The upper half of a servo gearbox, which also carries the whole servo by its ears. Datum: ear underside z = 0, case centre x = y = 0.

- Tray: four 4.5 mm holes on 48.8 × 9.8 mm; 62 mm free lengthwise.
- Gear deck below: rim 38.7 × 18.4 mm, drafted 2°, top at z = 1.3. The cover's axes must match the deck's within 0.06 mm.
- Sleeve round the deck: 40.5 × 20.2 mm outside, top at z = -0.1. The cover rests on the deck alone.
- Output bearing 10 × 6 × 2.5 mm at x = 10.2, underside at z = 9.0, 250 N. The 5.9 mm shaft passes out; its horn needs everything above z = 13.4.
- Bushes 3.5 mm across, 2.3 high, at x = -0.8 and -10, undersides at z = 8.85, up to 270 N.
- Wheels: 17.2 mm at x = 10.2, top z = 6.2; 14.6 mm at x = -0.8, top z = 8.6; 15.5 mm at x = -10, top z = 2.6, with a 10.2 mm drum on it to z = 6.2 and a 5.5 mm pinion to z = 8.6.
- Four 1.8 mm thread-forming screws at x = ±17.7, y = ±7.5, tips at z = 5.3.
- Torque 2.55 N·m; -10 to 50 °C; 100,000 a year.

Ears, seats and screw bosses in one piece at this volume mean a moulding. I choose PA6-GF30 for stiffness under the bearing, where the pressure is 250 N / (10 × 2.5) = 10 MPa.

The match with the deck matters most. Four corner blocks grip the deck's rim by 0.01 mm a side and follow its 2° draft, while the rest of the wall stands 0.1 mm clear. The cover is therefore set by short faces that can be tuned in the mould.

The roof is mostly 1.2 mm thick and the side walls about 0.8 mm; 1.2 mm of plastic surrounds the bearing and the bushes. Ribs of 0.9 mm tie those bosses together and to the sides. The roof rises over the gears and ends at z = 12.3, with a low ring round the shaft to 12.9, under the horn. The shaft hole is 6.2 mm.

The ears are 2.7 mm thick, with their holes open to the tips and a gusset on each. The screws form their threads in 1.5 mm holes. A 0.2 mm recess on top takes a label.

CAD program (build123d, mm):

```python
"""Top cover. The ears' underside is at z = 26.7 here, not at 0."""

import math
from build123d import *

CASE_L = 40.5
CASE_W = 20.2
UPPER_SEAM = 26.7
RIM_WALL = 0.7
REBATE_L, REBATE_W, REBATE_R = CASE_L - 2 * RIM_WALL, CASE_W - 2 * RIM_WALL, 1.3
LIP_PLAY = 0.2  # a side, between the deck and the sleeve round it
DRAFT = 1
RIM_DRAFT = 2
LEAST_DRAFT = 0.6
LEAD_IN = 0.3  # chamfer of seats and spigots
SCREW_X, SCREW_Y = 17.7, 7.5
SCREW_PLACES = [(i * SCREW_X, j * SCREW_Y) for i in (-1, 1) for j in (-1, 1)]
SCREW_PILOT_D = 1.5
SCREW_PILOT_TOP = 33.2
STAGES = [
    (0.25, 10, 60, 0.4, -0.4, 0, 0.05),
    (0.3, 11, 50, 0.35, -0.2, 0.01, 0.03),
    (0.4, 11, 35, 0.3, -0.3, 0.01, 0.03),
    (0.5, 11, 33, 0.3, -0.3, 0.01, 0.01),
]
WHEELS = [dict(module=m, teeth=z, shift=x, backlash=j) for m, _, z, _, x, _, j in STAGES]
CENTRES = [m * (pinion + wheel) / 2 for m, pinion, wheel, *_ in STAGES]
OUTPUT_X = 10.2
CENTRE_X = OUTPUT_X - CENTRES[3]
END_X = CENTRE_X - CENTRES[2]
FIRST_Z, FIRST_WHEEL_H, FIRST_PINION_H = 26.7, 1, 2
THIRD_Z = FIRST_Z + FIRST_WHEEL_H + FIRST_PINION_H
THIRD_PINION_H = 3.6
THIRD_WHEEL_H = 2
GEAR_FLOAT, OUTPUT_FLOAT, PASSING = 0.25, 0.2, 0.4  # end play, and the room between faces that pass
OUTPUT_Z, OUTPUT_WHEEL_H = 28.6, 4.3
COLLAR_TOP = 6.9
BEARING_D = 10
BEARING_H = 2.5
COVER_SEAT_D = BEARING_D - 0.05
RELIEF_D = 8.4
RELIEF_H = 0.3
UPPER_BEARING_Z = OUTPUT_Z + COLLAR_TOP + OUTPUT_FLOAT
BUSH_D = 3.5
BUSH_H = 2.3
BUSH_BOSS_D = 5.9
THIRD_TOP = THIRD_Z + THIRD_PINION_H + THIRD_WHEEL_H
UPPER_BUSH_Z = THIRD_TOP + GEAR_FLOAT
BOSS_Z = THIRD_TOP + PASSING
EAR_SPAN, EAR_H, EAR_R, EAR_EDGE_R = 55.8, 2.7, 1.8, 0.25
EAR_TOP = UPPER_SEAM + EAR_H
EAR_HOLE_X, EAR_HOLE_Y, EAR_HOLE_D, EAR_SLOT_W = 24.4, 4.9, 4.5, 2.7  # standard servo mount
GUSSET_L, GUSSET_H, GUSSET_W = 2.9, 1.6, 0.9
END_LEAN, SIDE_LEAN, EDGE_R = 3.5, 2, 0.4
LEDGE = [(-CASE_L / 2, 34.2), (5, 37.3), (CASE_L / 2, 35)]
HUMP_FOOT_X, HUMP_TOP_X, HUMP_FOOT_Z, COVER_TOP = -18.5, -13.3, 33.8, 39
HUMP_FOOT_W, HUMP_TOP_W = 18.5, 16
STEP_Z, STEP_END_X, STEP_R, STEP_LEAN = 37.9, 19.7, 2.2, 5
RING_D, RING_H, RING_SLOPE, SCALLOP_D, SCALLOP_R, SCALLOPS = 11.6, 0.6, 45, 2, 5.7, 4
SHAFT_HOLE_D = 6.2
LABEL_X, LABEL_L, LABEL_W, LABEL_R, LABEL_H, LABEL_PLAY = -6.6, 10.3, 13.4, 1.2, 0.2, 0.15
COVER_WALL, COVER_BOSS_R, BEARING_BOSS_D, RIB_W, WHEEL_GAP = 1.2, 1.85, 12.4, 0.9, 0.2
ROOF_STEP_X, COVER_RIB_Z, TWIN_RIB_X, PIN_ROOF, PIN_RELIEF_D = 7.2, 35.9, 1.5, 38.1, 1.9
ROOM_PLAY, REGISTER_GRIP = 0.1, 0.01  # a side: clear of the deck's rim, but tight on its four corners
DECK_L, DECK_W, DECK_R = REBATE_L - 2 * LIP_PLAY, REBATE_W - 2 * LIP_PLAY, REBATE_R - LIP_PLAY
DECK_FLOOR = 26.4
DECK_RIM_TOP = 28
GATE_POCKET_W, GATE_POCKET_DEEP, GATE_POCKET_H = 3, 0.6, 1.7
BASE = (Align.CENTER, Align.CENTER, Align.MIN)


def tan(degrees):
    return math.tan(math.radians(degrees))


def level(z):
    return Plane.XY.offset(z)


def tip_d(gear):
    return gear["module"] * (gear["teeth"] + 2 + 2 * gear["shift"])


def disc(z, d, x=0):
    with BuildSketch(level(z)) as sketch:
        with Locations((x, 0)):
            Circle(d / 2)
    return sketch.sketch


def outline(plane, points):
    with BuildSketch(plane) as sketch:
        with BuildLine():
            Polyline(*points, close=True)
        make_face()
    return sketch.sketch


def mirrored(points):
    return points + [(-u, v) for u, v in reversed(points)]


def corner_blocks(z, radius, reach=3):
    """Four bosses round the case screws, run out into the corners."""
    with BuildSketch(level(z)) as sketch:
        with GridLocations(2 * SCREW_X + reach, 2 * SCREW_Y + reach, 2, 2):
            RectangleRounded(2 * radius + reach, 2 * radius + reach, radius)
    return sketch.sketch


def screw_circles(z, d):
    with BuildSketch(level(z)) as sketch:
        with Locations(*SCREW_PLACES):
            Circle(d / 2)
    return sketch.sketch


def deck_plan(z, grown=0):
    """The deck's outline, which the cover's room follows."""
    with BuildSketch(level(z)) as sketch:
        RectangleRounded(DECK_L + 2 * grown, DECK_W + 2 * grown, DECK_R + grown)
    return sketch.sketch


def ledge_profile(drop):
    (x0, z0), peak, (x1, z1) = [(x, z - drop) for x, z in LEDGE]
    return outline(Plane.XZ, [(x0, z0), peak, (x1, z1), (x1, COVER_TOP), (x0, COVER_TOP)])


def cover_skin():
    """The top cover's outside, solid."""
    rise = COVER_TOP - EAR_TOP
    with BuildPart() as shoulders:
        extrude(outline(Plane.XZ, mirrored([(CASE_L / 2, EAR_TOP), (CASE_L / 2 - rise * tan(END_LEAN), COVER_TOP)])), CASE_W, both=True)
        extrude(outline(Plane.YZ, mirrored([(CASE_W / 2, EAR_TOP), (CASE_W / 2 - rise * tan(SIDE_LEAN), COVER_TOP)])), CASE_L, both=True, mode=Mode.INTERSECT)
        extrude(ledge_profile(0), CASE_W, both=True, mode=Mode.SUBTRACT)
        fillet(shoulders.edges().filter_by(lambda e: e.center().Z > EAR_TOP + 1), EDGE_R)
    hump_section = outline(Plane.YZ, mirrored([(HUMP_FOOT_W / 2, HUMP_FOOT_Z), (HUMP_TOP_W / 2, COVER_TOP)]))
    with BuildPart() as plateau:
        extrude(outline(Plane.XZ, [(HUMP_FOOT_X, HUMP_FOOT_Z), (OUTPUT_X, HUMP_FOOT_Z), (OUTPUT_X, COVER_TOP), (HUMP_TOP_X, COVER_TOP)]), CASE_W, both=True)
        extrude(hump_section, CASE_L, both=True, mode=Mode.INTERSECT)
        flank = [(0, HUMP_FOOT_Z), (-HUMP_FOOT_W / 2, HUMP_FOOT_Z), (-HUMP_TOP_W / 2, COVER_TOP), (0, COVER_TOP)]
        revolve(outline(Plane.YZ.offset(OUTPUT_X), flank), Axis((OUTPUT_X, 0, 0), (0, 0, 1)), 180)
        fillet(plateau.edges().filter_by(lambda e: e.center().Z > COVER_TOP - 0.01 or (e.center().X < HUMP_TOP_X and e.center().Z > HUMP_FOOT_Z + 1)), EDGE_R)
    with BuildPart() as step:
        with BuildSketch(Plane.XZ) as side:
            Polygon((OUTPUT_X, HUMP_FOOT_Z), (STEP_END_X, HUMP_FOOT_Z), (STEP_END_X - (STEP_Z - HUMP_FOOT_Z) * tan(STEP_LEAN), STEP_Z), (OUTPUT_X, STEP_Z), align=None)
            fillet(side.vertices().group_by(Axis.Y)[-1].sort_by(Axis.X)[-1], STEP_R)
        extrude(amount=CASE_W, both=True)
        extrude(hump_section, CASE_L, both=True, mode=Mode.INTERSECT)
        fillet(step.edges().filter_by(lambda e: abs(e.center().Y) > 1 and e.center().X > OUTPUT_X + 1 and e.center().Z > HUMP_FOOT_Z + 0.1), EDGE_R)
    with BuildPart() as ring:
        extrude(disc(COVER_TOP, RING_D, OUTPUT_X), RING_H, taper=RING_SLOPE)
        with Locations((OUTPUT_X, 0, COVER_TOP)):
            with PolarLocations(SCALLOP_R, SCALLOPS):
                Cone(SCALLOP_D / 2, SCALLOP_D / 2 + RING_H * tan(RING_SLOPE), RING_H, align=BASE, mode=Mode.SUBTRACT)
    with BuildPart() as skin:
        with BuildSketch(level(UPPER_SEAM)) as ears:
            RectangleRounded(EAR_SPAN, CASE_W, EAR_R)
            with GridLocations(2 * EAR_HOLE_X, 2 * EAR_HOLE_Y, 2, 2):
                Circle(EAR_HOLE_D / 2, mode=Mode.SUBTRACT)
            with GridLocations(EAR_SPAN, 2 * EAR_HOLE_Y, 2, 2):
                Rectangle(EAR_SPAN - 2 * EAR_HOLE_X, EAR_SLOT_W, mode=Mode.SUBTRACT)
            fillet(ears.vertices().filter_by(lambda v: abs(v.X) > EAR_HOLE_X + 1 and abs(v.Y) < EAR_HOLE_Y + EAR_SLOT_W * 0.6), EDGE_R)
        extrude(amount=EAR_H)
        fillet(skin.edges().group_by(Axis.Z)[-1], EAR_EDGE_R)
        with Locations((0, 0, UPPER_SEAM)):
            Box(CASE_L, CASE_W, EAR_H, align=BASE)
        add([shoulders.part, plateau.part, step.part, ring.part])
        for side in (-1, 1):
            root = CASE_L / 2 - GUSSET_H * tan(END_LEAN) - 0.1
            gusset = [(side * root, EAR_TOP), (side * (CASE_L / 2 + GUSSET_L), EAR_TOP), (side * root, EAR_TOP + GUSSET_H)]
            extrude(outline(Plane.XZ, gusset), GUSSET_W / 2, both=True)
        with BuildSketch(level(COVER_TOP)):
            with Locations((LABEL_X, 0)):
                RectangleRounded(LABEL_L + 2 * LABEL_PLAY, LABEL_W + 2 * LABEL_PLAY, LABEL_R + LABEL_PLAY)
        extrude(amount=-LABEL_H, mode=Mode.SUBTRACT)
    return skin.part


def cover_room():
    """The gear room in the top cover, with its bosses, ribs and seats."""
    roof, low_roof = COVER_TOP - COVER_WALL, STEP_Z - COVER_WALL
    foot, end = HUMP_FOOT_Z - COVER_WALL, STEP_END_X - COVER_WALL
    with BuildPart() as vault:
        extrude(outline(Plane.XZ, [(HUMP_FOOT_X + COVER_WALL / 2, foot), (end, foot), (end - WHEEL_GAP, low_roof - COVER_WALL), (end - WHEEL_GAP - COVER_WALL, low_roof),
                                   (ROOF_STEP_X + roof - low_roof, low_roof), (ROOF_STEP_X, roof), (HUMP_TOP_X + COVER_WALL / 2, roof)]), CASE_W, both=True)
        extrude(outline(Plane.YZ, mirrored([(HUMP_FOOT_W / 2 - RIB_W, foot), (HUMP_TOP_W / 2 - RIB_W, roof)])), CASE_L, both=True, mode=Mode.INTERSECT)
    with BuildPart() as registers:  # they grip the corners of the deck's rim, and set the cover's seats over the deck's
        extrude(corner_blocks(UPPER_SEAM, COVER_BOSS_R - ROOM_PLAY), DECK_RIM_TOP - UPPER_SEAM)
        extrude(deck_plan(DECK_FLOOR, -REGISTER_GRIP), DECK_RIM_TOP - DECK_FLOOR, taper=RIM_DRAFT, mode=Mode.SUBTRACT)
    with BuildPart() as room:
        extrude(deck_plan(UPPER_SEAM, ROOM_PLAY), roof - UPPER_SEAM, taper=RIM_DRAFT)
        add(registers.part, mode=Mode.SUBTRACT)
        extrude(deck_plan(UPPER_SEAM, LEAD_IN - ROOM_PLAY), LEAD_IN, taper=45)
        extrude(ledge_profile(COVER_WALL), CASE_W, both=True, mode=Mode.SUBTRACT)
        add(vault.part)
        with Locations((-DECK_L / 2 - ROOM_PLAY, 0, UPPER_SEAM)):  # room for the scar of the deck's gate
            Box(2 * GATE_POCKET_DEEP, GATE_POCKET_W, GATE_POCKET_H, align=BASE)
        extrude(corner_blocks(DECK_RIM_TOP, COVER_BOSS_R), COVER_TOP - DECK_RIM_TOP, taper=-LEAST_DRAFT, mode=Mode.SUBTRACT)
        extrude(disc(DECK_RIM_TOP, tip_d(WHEELS[3]) + 2 * WHEEL_GAP, OUTPUT_X), OUTPUT_Z + OUTPUT_WHEEL_H + OUTPUT_FLOAT + RELIEF_H - DECK_RIM_TOP, taper=LEAST_DRAFT)
        extrude(screw_circles(DECK_RIM_TOP, SCREW_PILOT_D), SCREW_PILOT_TOP - DECK_RIM_TOP)
        extrude(disc(UPPER_BEARING_Z, BEARING_BOSS_D, OUTPUT_X), COVER_TOP - UPPER_BEARING_Z, taper=-DRAFT, mode=Mode.SUBTRACT)
        for x in (CENTRE_X, END_X):
            extrude(disc(BOSS_Z, BUSH_BOSS_D, x), COVER_TOP - BOSS_Z, taper=-DRAFT, mode=Mode.SUBTRACT)
        with BuildSketch(level(COVER_RIB_Z)):
            with Locations(((END_X + OUTPUT_X) / 2, 0)):
                Rectangle(OUTPUT_X - END_X, RIB_W)
            with Locations((CENTRE_X - TWIN_RIB_X, 0), (CENTRE_X + TWIN_RIB_X, 0), (END_X, 0)):
                Rectangle(RIB_W, CASE_W)
        extrude(amount=COVER_TOP - UPPER_BUSH_Z, mode=Mode.SUBTRACT)
        for x in (CENTRE_X, END_X):
            extrude(disc(UPPER_BUSH_Z, BUSH_D, x), BUSH_H)
            extrude(disc(UPPER_BUSH_Z, PIN_RELIEF_D, x), PIN_ROOF - UPPER_BUSH_Z)
        seat_top = UPPER_BEARING_Z + BEARING_H
        revolve(outline(Plane.XZ.move(Pos(OUTPUT_X, 0, 0)), [
            (0, UPPER_BEARING_Z), (BEARING_D / 2 + LEAD_IN, UPPER_BEARING_Z), (COVER_SEAT_D / 2, UPPER_BEARING_Z + LEAD_IN), (COVER_SEAT_D / 2, seat_top), (RELIEF_D / 2, seat_top),
            (RELIEF_D / 2 - 0.5, seat_top + RELIEF_H), (SHAFT_HOLE_D / 2, seat_top + RELIEF_H), (SHAFT_HOLE_D / 2, COVER_TOP + RING_H), (0, COVER_TOP + RING_H)]), Axis((OUTPUT_X, 0, 0), (0, 0, 1)))
    return room.part


skin, room = cover_skin(), cover_room()
with BuildPart() as cover:
    add(skin)
    add(room, mode=Mode.SUBTRACT)

result = cover.part
```
